Two upright plates, 100 mm apart inside, form the backbone of a glass lifting cart and tie its steering head, column and front end together. Positions are from the floor under the steering axis, y forward, z up.
- Steering head: two cross plates between the pair, at z 350 to 360 from y -90, and at z 545 to 555 from y -100.
- Column 200 deep, leaning back 12.5°, its axis through y 185, z 1,303; it stands between the pair and is welded to them up to z 555.
- Floor top at z 185, from y 345 to a front plate at y 1,252. A pump seat lies at z 320 around y 1,075.
- Lift cylinder pin, 30 mm, at y 680, z 222: 25 kN per plate.
- Two 30 mm ballast studs at z 453, y -48 and 263, carrying 290 kg per side.
- The front axle at y 1,500 puts 7 kN on each plate.
- The drive unit sweeps a 200 mm radius up to z 347.
- 400 a year.

One plate has to link points at very different heights, so it is a single stepped profile, laser-cut from 20 mm S355 rather than joined from strips. The rear part lies between z 350 and 555, 3 mm above the turning drive unit. A knee of 60 mm radius takes it down to the floor at y 345, clear of the 200 mm sweep.

Ahead of the column it is 135 mm high, under the pump seat. There the axle bends it by 7 kN × 0.995 m = 7 kN m; over 20 × 135² / 6 = 60,750 mm³ that is 115 MPa, and about 130 MPa through the pin hole, without counting the floor.

The cylinder pin bears at 25,000 / (30 × 20) = 42 MPa. Its hole is bored after welding, in line with the other plate's. The stud holes are 30.4 mm, a slip fit for welding. Four 5 mm holes beside the pin hole and the rear stud hole screw the plate down for machining.

The part in CadQuery (millimetres):

```python
"""Keel plate, drawn flat: x is the cart's y (forward), y is the cart's z (up), from the same origin on the floor; the thickness runs along z."""

from math import cos, radians, tan
import cadquery as cq

SLIP = 0.4  # a part that is welded into a hole
PIN = 30
FIXTURE_D, FIXTURE_R = 5, 21.5  # for machining, the plate is screwed down through two such holes beside each of two larger ones
BODY_FRONT = 1267
FLOOR_Z = 185
FLOOR_REAR = 345
FRONT_T = 15
KEEL_T = 20
KEEL_TOP = 320
SPINE_REAR = -100
SPINE_LOW = 350
SPINE_TOP = 555
SPINE_KNEE = 245
STUDS = [(-48, 453), (263, 453)]
PIVOT, LEAN = (185, 1303), 12.5
COLUMN_D = 200
LIFT_FOOT = (680, 222)


def on_column(z, y):
    """Where a line at y from the column's axis passes the height z."""
    return PIVOT[0] + y / cos(radians(LEAN)) + (PIVOT[1] - z) * tan(radians(LEAN))


front = COLUMN_D / 2
outline = [
    (SPINE_REAR, SPINE_LOW),
    (SPINE_KNEE, SPINE_LOW),
    (FLOOR_REAR, FLOOR_Z),
    (BODY_FRONT - FRONT_T, FLOOR_Z),
    (BODY_FRONT - FRONT_T, KEEL_TOP),
    (on_column(KEEL_TOP, front), KEEL_TOP),
    (on_column(SPINE_TOP, front), SPINE_TOP),
    (SPINE_REAR, SPINE_TOP),
]
fixture = [(x + dx, y) for x, y in (LIFT_FOOT, STUDS[0]) for dx in (FIXTURE_R, -FIXTURE_R)]

keel = (
    cq.Workplane("XY")
    .polyline(outline)
    .close()
    .extrude(KEEL_T)
    .edges(cq.selectors.NearestToPointSelector((SPINE_KNEE, SPINE_LOW, KEEL_T / 2)))
    .fillet(60)
    .faces(">Z")
    .workplane(origin=(0, 0, 0))
    .pushPoints([LIFT_FOOT])
    .hole(PIN)
    .pushPoints(STUDS)
    .hole(PIN + SLIP)
    .pushPoints(fixture)
    .hole(FIXTURE_D)
)

result = keel
```
